Our chip conveyor's belt is made of hinged plates on 5 mm pins, 31.75 mm apart. Two kinds alternate; design the wider one, 31,200 a year.

In mm from the belt's middle and the pins' axis: the narrower plates' hinge eyes, 8.3 across, fill every other 20 mm space, 0.25 short of each boundary. They take the even spaces from the left at your rear pin and the odd ones at the front. The outermost run from 220.25 to 247.2. Those plates' side wings stand 248.5 to 250 out, 4.5 to 20 above the pins, and reach 7 past them. The side chains begin 252.9 out.

Every second one of the wider plates carries a cleat, whose foot lies 8 to 24 ahead of the rear pin. Joints fold 60° round the tail. Chains take the belt's pull, but a jam on one cleat puts 1,580 N into its plate. Coolant must drain through; chips must stay on.

At 31,200 a year a progressive die pays, so the plate is stamped from 1.5 mm DC01, soft enough to curl round a 5.3 mm bore. The die notches it, curls twelve knuckles on each edge and folds up both wings.

- **Gaps:** knuckles are 0.5 mm apart. Between them the plate's edge stands 3.9 mm from the pin's axis, 0.6 mm from the next plate's knuckle, and keeps that as the joint turns. Coolant drains; most chips stay.
- **Wings:** at 251 to 252.5 mm they pass 1 mm outside the neighbours' and 0.4 mm inside the chains. They reach 7 mm past each pin, so wings lap by 14 mm. They begin 4.5 mm above the pins' axis, so the pins pass beneath.
- **Jam:** shared evenly by twelve knuckles, 1,580 N is 132 N each, 3.4 mm off the sheet's middle: 132 × 3.4 / (19.5 × 1.5² / 6) = 61 N/mm² in bending. That is the mean. The chains hold the pins only at their ends, so the plate's first and last knuckles on each pin load first. One of the two is 26.95 mm wide, the other, inside the neighbour's outermost eye, only 19.5: with half the jam on that one, 790 × 3.4 / (19.5 × 1.5² / 6) = 367 N/mm². DC01 may yield from 140, so either can open a little before the others share. Check the first and last knuckles on both pins after a jam, and replace a plate whose knuckle has opened.

The flat between the knuckles takes the cleat's foot.

CAD program (CadQuery, mm):

```python
"""Outer hinge plate."""

import math
import cadquery as cq

PITCH = 31.75
BELT_W = 505  # over the outer wings
PLATE_T = 1.5
KNUCKLES, KNUCKLE_PITCH, KNUCKLE_GAP, KNUCKLE_BORE, CURL = 24, 20, 0.5, 5.3, 300
KNUCKLE_R = KNUCKLE_BORE / 2 + PLATE_T
PLATE_EDGE = 3.9  # from a pin's axis to the plate's edge between two knuckles, which leaves 0.6 to the next plate's knuckle
WING_H, WING_NOTCH, WING_LAP, WING_STEP, WING_BEND_R, WING_LOW_R, WING_TOP_R = 20, 4.5, 7, 2.5, 1.2, 2, 5
KNUCKLE_END = BELT_W / 2 - WING_STEP - PLATE_T - WING_BEND_R - 0.1  # the two end knuckles stop 0.1 short of where the narrower plates bend up into their wings
KNUCKLE_EDGES = [-KNUCKLE_END, *((k - KNUCKLES / 2) * KNUCKLE_PITCH + s * KNUCKLE_GAP / 2 for k in range(1, KNUCKLES) for s in (-1, 1)), KNUCKLE_END]
KNUCKLE_SPANS = list(zip(KNUCKLE_EDGES[::2], KNUCKLE_EDGES[1::2]))


def trough(width, bottom, radius):
    """A block from bottom up to the wings' notch, its two lower edges along y rounded."""
    return (
        cq.Workplane("XY", origin=(0, PLATE_EDGE, bottom))
        .box(width, PITCH - 2 * PLATE_EDGE, WING_NOTCH - bottom, centered=(True, False, False))
        .edges("|Y and <Z")
        .fillet(radius)
    )


def knuckle(length):
    def curl(r, angle):
        a = math.radians(angle)
        return -r * math.sin(a), -r * math.cos(a)

    bore_r = KNUCKLE_BORE / 2
    return (
        cq.Workplane("YZ")
        .moveTo(PLATE_EDGE, -KNUCKLE_R)
        .lineTo(0, -KNUCKLE_R)
        .threePointArc(curl(KNUCKLE_R, CURL / 2), curl(KNUCKLE_R, CURL))
        .lineTo(*curl(bore_r, CURL))
        .threePointArc(curl(bore_r, CURL / 2), (0, -bore_r))
        .lineTo(PLATE_EDGE, -bore_r)
        .close()
        .extrude(length / 2, both=True)
    )


width = BELT_W

plate = trough(width, -KNUCKLE_R, WING_BEND_R + PLATE_T).cut(
    trough(width - 2 * PLATE_T, PLATE_T - KNUCKLE_R, WING_BEND_R)
)

# wings, which lap those of the next plates
wing = (
    cq.Workplane("XY", origin=(0, -WING_LAP, WING_NOTCH))
    .box(PLATE_T, PITCH + 2 * WING_LAP, WING_H - WING_NOTCH, centered=(True, False, False))
    .edges("|X and <Z")
    .fillet(WING_LOW_R)
    .edges("|X and >Z")
    .fillet(WING_TOP_R)
)
for side in (-1, 1):
    plate = plate.union(wing.translate((side * (width - PLATE_T) / 2, 0, 0)))

for k, (left, right) in enumerate(KNUCKLE_SPANS):
    plate = plate.union(
        knuckle(right - left)
        .rotate((0, 0, 0), (0, 0, 1), k % 2 * 180)
        .translate(((left + right) / 2, k % 2 * PITCH, 0))
    )

result = plate
```
